We need the body of a small sealed power converter, 100,000 a year. It holds the circuit board, sheds about 3 W to still air and sits on a flat panel. Heights are from that panel.

- Board: 40 x 21.2 x 1.6 mm, underside at 14.5. It slides in from one end. Parts on it reach down to 4.4 and up to 18.6, and the widest is 17.8 mm across.
- End caps: their plates stand 41 mm apart and close both ends. Each has a lip that enters the body by 2.6 mm, 21.3 mm wide, from 1.15 to 19.25 high, with a break from 12.8 to 17.4. They need 0.15 mm of glue all round.
- Resin: poured from the panel side once the caps are on, with the unit upside down.

A fitter may pull on the body with 100 N, away from the panel; the caps are screwed down. Expect splashes and road dirt. Stay within 27 mm wide, 23 mm high and 12 g.

The board, the caps' lips and the pour all run along or across one constant section, so I extrude a channel and saw it to 41 mm. It is 6063-T6 aluminium, clear anodised against splashes. The section is about 73 mm², which makes 8 g; the same section in steel would make 24 g.

The inside is 21.6 x 18.4 mm, which gives the lips their 0.15 mm of glue. Walls are 1 mm. Two rails on each side stand 1 mm inward and form a 2 mm slot for the 1.6 mm board, placed within the break in the caps' lips. The rails also key into the resin.

The underside is open over 16.6 mm for pouring. What remains is a lip each side that rests on the panel and supports the caps from below. Roof corners have a 2 mm radius outside and 1 mm inside, so the wall stays even. Four shallow ribs run along each side, 0.2 mm high, and bring the width to 24 mm.

The part in CadQuery (millimetres):

```python
"""Case."""

import cadquery as cq

WIDTH = 24
HEIGHT = 20.4
CASE_L, WALL, OPENING = 41, 1, 16.6
ROOF_R, FOOT_R, EDGE_R = 2, 0.7, 0.4
RIBS, RIB_W, RIB_H, RIB_PITCH, RIB_Z = 4, 2.3, 0.2, 4.3, 9.7
BODY_W = WIDTH - 2 * RIB_H
ROOM_W, ROOM_H = BODY_W - 2 * WALL, HEIGHT - 2 * WALL
RAIL_OUT, SLOT = 1, 2  # rails that guide the board
BLEND = 0.3
BOARD_T = 1.6
BOARD_Z = 14.5
SLOT_Z = BOARD_Z + BOARD_T - SLOT / 2


def outline():
    """The ribbed outline that case and caps share."""
    shape = (
        cq.Workplane("XY")
        .box(CASE_L, BODY_W, HEIGHT, centered=(True, True, False))
        .edges("|X and >Z")
        .fillet(ROOF_R)
        .edges("|X and <Z")
        .fillet(FOOT_R)
    )
    rib = cq.Workplane("XY").box(CASE_L, WIDTH, RIB_W).edges("|X").chamfer(RIB_H)
    for i in range(RIBS):
        z = RIB_Z + (i - (RIBS - 1) / 2) * RIB_PITCH
        shape = shape.union(rib.translate((0, 0, z)))
    return shape


def room():
    """The inside of the case."""
    return (
        cq.Workplane("XY")
        .box(CASE_L, ROOM_W, ROOM_H)
        .translate((0, 0, HEIGHT / 2))
        .edges("|X and >Z")
        .fillet(ROOF_R - WALL)
        .edges("|X and <Z")
        .fillet(EDGE_R)
    )


# the rails stay standing where they reach into the room
rail = cq.Workplane("XY").box(CASE_L, 2 * RAIL_OUT, WALL).edges("|X").fillet(EDGE_R)
inside = room()
for y in (-ROOM_W / 2, ROOM_W / 2):
    for z in (SLOT_Z - (SLOT + WALL) / 2, SLOT_Z + (SLOT + WALL) / 2):
        inside = inside.cut(rail.translate((0, y, z)))

case = (
    outline()
    .cut(inside)
    .cut(cq.Workplane("XY").box(CASE_L, OPENING, 4 * WALL))
    .edges("|X")
    .filter(lambda e: abs(abs(e.Center().y) - OPENING / 2) < 0.01)
    .fillet(BLEND)
)

result = case
```
